Please design the propeller that turns anticlockwise, seen from above, on a caged indoor quadcopter. It should lift about 10.8 g in hover near 30,700 rpm and 18 g at 40,000 rpm, where the motor gives 0.8 mN m.

Take the hub's underside as zero. The steel shaft is 0.8 mm thick and its tip stands at +3.3. The motor's flat top lies at -1.7. Round it is a cap, 9.1 mm across, with its top at -0.9 and a 5.6 mm hole. The nearest fixed wall is 19.0 mm from the axis. A lattice passes overhead, at +4.7 near the tips and +9.4 over the hub. Blades will hit things, and the returns desk pulls propellers off to change motors. Quantity: 400,000 a year.

Lift for little power wants the largest disc that fits. With a wall at 19.0 mm I take 36 mm across and keep 1 mm at the tips. PP bends when it strikes something, and moulding gives the twisted blades at no extra cost per piece.

There are two blades. The angle falls from about 40 degrees near the hub to 20 at 12 mm radius and 14 near the tip, which keeps the pitch between 27 and 29 mm over the outer half. They are 0.8 mm thick at mid-chord and thinner at the edges.

At 40,000 rpm a blade of about 0.06 g, centred at 10 mm, pulls with some 10 N. On a root of about 2.8 mm² that is 4 MPa, low for PP.

The 4 mm hub has a 0.77 mm bore for a press fit. The bore is blind and stops on the shaft's tip, so the propeller always sits at the right height and its neck stays 0.5 mm off the motor. A dimple in the hub's top leaves 0.8 mm of plastic over the end of the bore.

CAD program (CadQuery, mm):

```python
"""Propeller CCW."""

import cadquery as cq

CAN_LONG = 16
SHAFT_OUT = 5
CUP_FLOOR = 1
CAN_TOP = CUP_FLOOR + CAN_LONG
PROP_D, HUB_D, HUB_BORE, HUB_HIGH, HUB_Z, NECK_D, NECK_LONG = 36, 4, 0.77, 5, 18.7, 2.3, 1.2
BORE_END, DIMPLE_D, DIMPLE_DEEP = CAN_TOP + SHAFT_OUT - HUB_Z, 0.8, 0.9  # the bore is blind, and stops on the shaft's tip
BLADE = [(1, 1.3, 3.9, -1.4, 0.6), (4, 1.7, 3.9, -2.1, 0.7), (8, 2.3, 3.8, -3.0, 1.0), (12, 2.7, 3.6, -3.6, 1.3), (15, 2.7, 3.4, -3.7, 1.5), (19, 2.6, 3.2, -3.6, 1.7)]
BLADE_TIP = [(17.1, 1.8), (PROP_D / 2, -0.4), (17.1, -2.8)]
BLADE_THICK, BLADE_EDGE, CAMBER = 0.8, 0.45, 0.15


def under_blade(edge, middle):
    """All under one face of a blade along +x, that face being raised by edge at its edges and by middle at mid-chord."""
    sections = []
    for r, lead_y, lead_z, trail_y, trail_z in BLADE:
        lead, trail = cq.Vector(lead_y, lead_z), cq.Vector(trail_y, trail_z)
        way = (lead - trail).normalized()
        rise = cq.Vector(0, edge / way.x)
        lead, trail = lead + way * 0.3 + rise, trail - way * 0.3 + rise
        mid = (lead + trail) * 0.5 + cq.Vector(0, (CAMBER + middle - edge) / way.x)
        section = (
            cq.Workplane("YZ", origin=(r, 0, 0))
            .moveTo(trail.x, trail.y)
            .threePointArc((mid.x, mid.y), (lead.x, lead.y))
            .lineTo(lead.x + 0.5, -NECK_LONG)
            .lineTo(trail.x - 0.5, -NECK_LONG)
            .close()
        )
        sections.append(section.val())
    return cq.Workplane(obj=cq.Solid.makeLoft(sections))


def blade_blank():
    """One blade's back and outline, solid downward."""
    root = BLADE[0][0] + 0.2
    outline = [
        (root, BLADE[0][3]),
        *[(b[0], b[3]) for b in BLADE[1:-1]],
        *BLADE_TIP[::-1],
        *[(b[0], b[1]) for b in BLADE[-2:0:-1]],
        (root, BLADE[0][1]),
    ]
    return (
        cq.Workplane("XY", origin=(0, 0, -0.5))
        .spline(outline)
        .close()
        .extrude(HUB_HIGH + 1)
        .intersect(under_blade(BLADE_EDGE - 0.1, BLADE_THICK))
    )


def hub():
    """Hub and neck, bored for a press fit on the 0.8 mm shaft; the bore's end sets the propeller's height."""
    bore = HUB_BORE / 2
    return (
        cq.Workplane("XZ")
        .polyline([
            (bore + 0.15, -NECK_LONG),
            (NECK_D / 2, -NECK_LONG),
            (NECK_D / 2 + 0.03, 0),
            (HUB_D / 2 + 0.03, 0),
            (HUB_D / 2 - 0.03, HUB_HIGH - 0.2),
            (HUB_D / 2 - 0.2, HUB_HIGH),
            (DIMPLE_D / 2, HUB_HIGH),
            (DIMPLE_D / 2 - 0.05, HUB_HIGH - DIMPLE_DEEP),
            (0, HUB_HIGH - DIMPLE_DEEP),
            (0, BORE_END),
            (bore, BORE_END),
            (bore, 0.3 - NECK_LONG),
        ])
        .close()
        .revolve(360, (0, 0, 0), (0, 1, 0))
    )


def make_propeller_ccw():
    blade = blade_blank().cut(under_blade(0, 0))
    return hub().union(blade).union(blade.rotate((0, 0, 0), (0, 0, 1), 180))


result = make_propeller_ccw()
```
